We need the cover that closes a servo from below: 200,000 a year. Take the servo's outer bottom plane as z 0 and its middle as x 0, y 0.

The case above ends at z 1.8. It is 36 × 15.4 mm outside with 1.1 mm walls, and has a 3.7 mm square post in each corner. Four 1.6 mm screws at x ±16.2, y ±5.9 clamp everything together; their heads are 2.6 mm across and 0.7 high, and must not stand below z 0. A circuit board, 12.8 mm wide, rests with its underside at z 2.5. Motor tags reach down to z 1.7 at x 11.9.

The lead leaves at x −18 through a notch 5.2 mm wide, open downward. In it sits a soft sleeve whose neck has its underside at z 2.55. Close the notch and squeeze the neck by 0.25 mm.

Floor and screw heads have to fit into 1.8 mm of height. The floor is 1.1 mm thick, which leaves 0.6 mm under the motor tags. Corner recesses 0.7 mm deep sink the screw heads flush and keep 1.1 mm of plastic under them.

ABS, injection moulded, suits a thin cover with a locating lip. The lip stands inside the case wall with 0.05 mm of play and rises to z 2.5, so its top also carries the board. It stops short of the lead end. There a tongue 5.1 mm wide fills the notch and rises to z 2.8, which gives the 0.25 mm squeeze.

The gate sits in the middle of the outer face, in a dimple 0.2 mm deep, so its mark does not stand proud. A 0.15 mm chamfer runs along the seam.

The model, in CadQuery:

```python
"""Bottom cover."""

import cadquery as cq

CASE_L, CASE_W, CASE_R = 36, 15.4, 0.8
WALL, RIB = 1.1, 1.1
DRAFT = 0.5
EDGE = 0.2  # radius of the moulded edges
SEAM = 0.15  # chamfer along each seam
COVE = 0.3  # radius of the inside corners
PLAY = 0.05  # round lips and in seats that locate
LOWER_SEAM = 1.8
ROOM_L, ROOM_W = CASE_L - 2 * WALL, CASE_W - 2 * WALL
SCREW_X, SCREW_Y = 32.4, 11.8
SCREW_HEAD_H = 0.7
SCREW_PASSAGE = 1.75
POST, POST_R = 3.7, 1.8  # corner posts, measured from the outside
RECESS, RECESS_R = 3.3, 1.4
DIMPLE_D, DIMPLE_H, GATE_D = 2.4, 0.2, 0.9
BOARD_Z = 2.5
LEAD_Z = 3.9
NECK = (5.2, 2.7)
NECK_SQUEEZE = 0.25


def corner_blocks(reach, radius, height):
    """Rounded blocks on the four corners of the case, reaching inwards."""
    return (
        cq.Workplane("XY")
        .rarray(CASE_L, CASE_W, 2, 2)
        .rect(2 * reach, 2 * reach)
        .extrude(height)
        .edges("|Z")
        .fillet(radius)
    )


def room(height, inset=0):
    """The inside of the case, between its four corner posts."""
    return (
        cq.Workplane("XY")
        .rect(ROOM_L - 2 * inset, ROOM_W - 2 * inset)
        .extrude(height)
        .cut(corner_blocks(POST + inset, POST_R + inset, height))
    )


case_outline = cq.Sketch().rect(CASE_L, CASE_W).vertices().fillet(CASE_R)

# Drawn down from the seam, narrowing by the draft
cover = (
    cq.Workplane(cq.Plane((0, 0, LOWER_SEAM), (1, 0, 0), (0, 0, -1)))
    .placeSketch(case_outline)
    .extrude(LOWER_SEAM, taper=DRAFT)
    .faces("<Z")
    .edges()
    .fillet(EDGE)
    .faces(">Z")
    .edges()
    .chamfer(SEAM)
    .cut(corner_blocks(RECESS, RECESS_R, SCREW_HEAD_H))
)

# The lip locates the cover and carries the board; a tongue closes the lead's notch and squeezes the strain relief
lip = (
    room(BOARD_Z - LOWER_SEAM, PLAY)
    .cut(
        cq.Workplane("XY")
        .center(-CASE_L / 2, 0)
        .rect(2 * (POST + PLAY + POST_R), CASE_W)
        .extrude(BOARD_Z - LOWER_SEAM)
    )
    .faces(">Z")
    .edges()
    .chamfer(EDGE)
    .translate((0, 0, LOWER_SEAM))
)
tongue = (
    cq.Workplane("XY")
    .box(
        RIB,
        NECK[0] - 2 * PLAY,
        LEAD_Z - NECK[1] / 2 + NECK_SQUEEZE - WALL,
        centered=(False, True, False),
    )
    .translate((-CASE_L / 2 + PLAY, 0, WALL))
)
hollow = (
    room(BOARD_Z, PLAY + RIB)
    .edges("|Z")
    .fillet(2 * COVE)
    .faces("<Z")
    .edges()
    .fillet(COVE)
    .translate((0, 0, WALL))
)
cover = cover.union(lip).union(tongue).cut(hollow)

# Gate dimple with its pip, and the screw holes
dimple = cq.Workplane(obj=cq.Solid.makeCone(DIMPLE_D / 2, DIMPLE_D / 2 - DIMPLE_H, DIMPLE_H))
pip = cq.Workplane("XY").circle(GATE_D / 2).extrude(DIMPLE_H)
screws = (
    cq.Workplane("XY")
    .rarray(SCREW_X, SCREW_Y, 2, 2)
    .circle(SCREW_PASSAGE / 2)
    .extrude(LOWER_SEAM)
)
cover = cover.cut(dimple).union(pip).cut(screws)

result = cover
```
